At each end, the crane's girder rests on a carriage beam and must come off it for transport. This plate ends the girder's bottom flange and forms the joint.

Datum: the rail's centre on the beam's top face, y toward midspan. The beam is 250 wide. Its M20 bolts stand at x ±310 and y −65, 15 and 75. On it sits a locating disc, Ø119.8 and 15 high, at the datum, which takes all side forces. The flange, 500 × 20, butts on at y = 160 with its upper face 40 above the beam. The end cover stands at y −125 to −115 and is 720 wide at its foot. At one end of the girder, two stop brackets are held by M12 at x ±222, y 45 and 90. The joint carries 78 kN downward. The span between discs must be right after welding. 600 a year.

Everything that fixes the span is machined last. The blank is plasma-cut from 40 mm S355 and welded into the girder; then the disc's seat and the holes are machined, so weld shrinkage doesn't matter.

The plate is 720 × 285 mm, as wide as the end cover's foot, which leaves 50 mm from the outer bolts to the edge. The seat is Ø120 and 17 deep. The disc fits with 0.2 mm of play and stays 2 mm clear of the floor, so the plate bears on the beam and not on the disc. The six bolt holes are Ø22, because the disc does the locating.

The stop brackets' M12 threads are blind, 22 mm deep with pilots to 28, and leave the underside whole. Both ends get them, so that there is only one kind of plate.

The model, in CadQuery:

```python
"""Joint plate."""

import cadquery as cq

SPAN = 19500
BEAM = 250
JOINT_W, JOINT_L, JOINT_T = 720, 285, 40
JOINT_BOLT_X, SLEEVED_BOLTS_Y, PLAIN_BOLT_Y = 310, (15, 75), -65  # y inboard of the rail
DISC_D = 120
DISC_SEAT_T = 17
STOP_FACES_Y = (-9510, 8660)
STOP_L = 100
STOP_ANGLE_X = 222
STOP_BOLTS = (50, 95)  # behind the bracket's face
STOP_TAP_L = 22
SIDES = (1, -1)


def joint_bolts():
    return [(s * JOINT_BOLT_X, y) for s in SIDES for y in (PLAIN_BOLT_Y, *SLEEVED_BOLTS_Y)]


def near_stop_holes():
    bracket = STOP_FACES_Y[0] - STOP_L + SPAN / 2
    return [(s * STOP_ANGLE_X, bracket - back) for s in SIDES for back in STOP_BOLTS]


disc_seat = cq.Workplane("XY").circle(DISC_D / 2).extrude(DISC_SEAT_T)

# Tapped holes have the thread's major diameter.
result = (
    cq.Workplane("XY", origin=(0, -BEAM / 2, 0))
    .box(JOINT_W, JOINT_L, JOINT_T, centered=(True, False, False))
    .faces(">Z")
    .workplane(origin=(0, 0, 0))
    .pushPoints(joint_bolts())
    .hole(22)
    .cut(disc_seat)
    .pushPoints(near_stop_holes())
    .hole(12, STOP_TAP_L)
    .pushPoints(near_stop_holes())
    .hole(10.3, STOP_TAP_L + 6)
)
```
